A gas spring pushes a machine's hood open with 50 N, and this part anchors the spring's lower end to a 1.5 mm sheet panel. The spring turns on a shoulder screw with a 9.5 mm long M5 thread, whose axis lies 14.5 mm above the panel and parallel to it; the spring's centre line runs 12.75 mm beside the face on which that screw seats, and leans 4 to 21 degrees from the panel as the hood moves. Two M4 x 8 screws come through the panel from behind, 11 and 24 mm from the pin's axis on the side towards the hood, a panel lip stands 12 mm beyond the seating face, and 400 are wanted a year.

The sheet can't hold a pin by itself, so a small block does it. It is milled from 6061, 10 mm thick, which holds the 9.5 mm thread and leaves 2 mm to the lip.

The spring pushes beside the block, so it tries to turn it on the panel. From the middle of the block the lever is 17.75 mm, and 50 x 17.75/13 = 68 N, or 73 N with its share of the push itself, comes on each M4 screw in shear. That is little, but one screw alone would let the block turn.

The spring's push also tips the block about its toe, 8 mm beyond the pin. The screws lie 19 and 32 mm from there, and the far one takes about 17 N. With the hood open the push leans 21 degrees, and 50 x sin 21 = 18 N of it presses towards the panel, 12.75 mm outside the block. This tips the block sideways about its long edge, 5 mm from the screws, and pulls on them with 18 x 12.75/5 = 46 N, about 23 N each. That is the greater pull, and still little for an M4 screw.

The outline is cut round lying down: 38 mm long at the sole, sloping down behind the pin where there is nothing to carry. The M4 threads are 8 mm deep, and the screws reach 6.5 mm into them.

The model, in OpenSCAD:

```openscad
// Spring foot. Holds a gas spring's lower pin on the sheet panel, here called the jamb. The pin's axis is z, the panel lies at -y, and the hood is towards -x

$fn = 96;

SHEET = 1.5;
JAMB_BACK = -4;
LOWER_PIN = [376, 12];
SPRING_FOOT_SCREWS = [-24, -11];
SPRING_FOOT_T = 10;
PITCH = [[3, 0.5], [4, 0.7], [5, 0.8], [8, 1]];
eps = 0.01;

sole = JAMB_BACK + SHEET - LOWER_PIN[1];
heel = SPRING_FOOT_SCREWS[0] - 6;


// A hole down along -z from the origin.
module drill(d, depth) {
    translate([0, 0, -depth])
        cylinder(d = d, h = depth + eps);
}


// A thread, with its tap drill three pitches deeper.
module tap_blind(d, depth) {
    pitch = lookup(d, PITCH);
    drill(d, depth);
    drill(d - pitch, depth + 3 * pitch);
}


// The arc that rounds corner p, on the way from a to b.
function arc(a, p, b, radius, steps = 24) =
    let (
        u = (p - a) / norm(p - a),
        v = (b - p) / norm(b - p),
        turn = acos(u * v),
        start = atan2(u[1], u[0]) - 90,
        centre = p + radius * (v - u) / sin(turn)
    )
    [for (i = [0:steps])
        let (t = start + turn * i / steps)
        centre + radius * [cos(t), sin(t)]];


// A convex outline through [u, v] or [u, v, corner radius], counterclockwise.
module rounded(points) {
    n = len(points);
    xy = [for (p = points) [p[0], p[1]]];
    polygon([for (i = [0:n - 1])
        each len(points[i]) == 3
            ? arc(xy[(i + n - 1) % n], xy[i], xy[(i + 1) % n], points[i][2])
            : [xy[i]]]);
}


difference() {
    linear_extrude(height = SPRING_FOOT_T, center = true)
        rounded([[heel, sole], [8, sole], [8, 8, 6], [-8, 8, 6], [heel, 0, 2]]);

    translate([0, 0, SPRING_FOOT_T / 2])
        drill(5, SPRING_FOOT_T + eps);

    for (s = SPRING_FOOT_SCREWS)
        translate([s, sole, 0])
            rotate([90, 0, 0])
                tap_blind(4, 8);
}
```
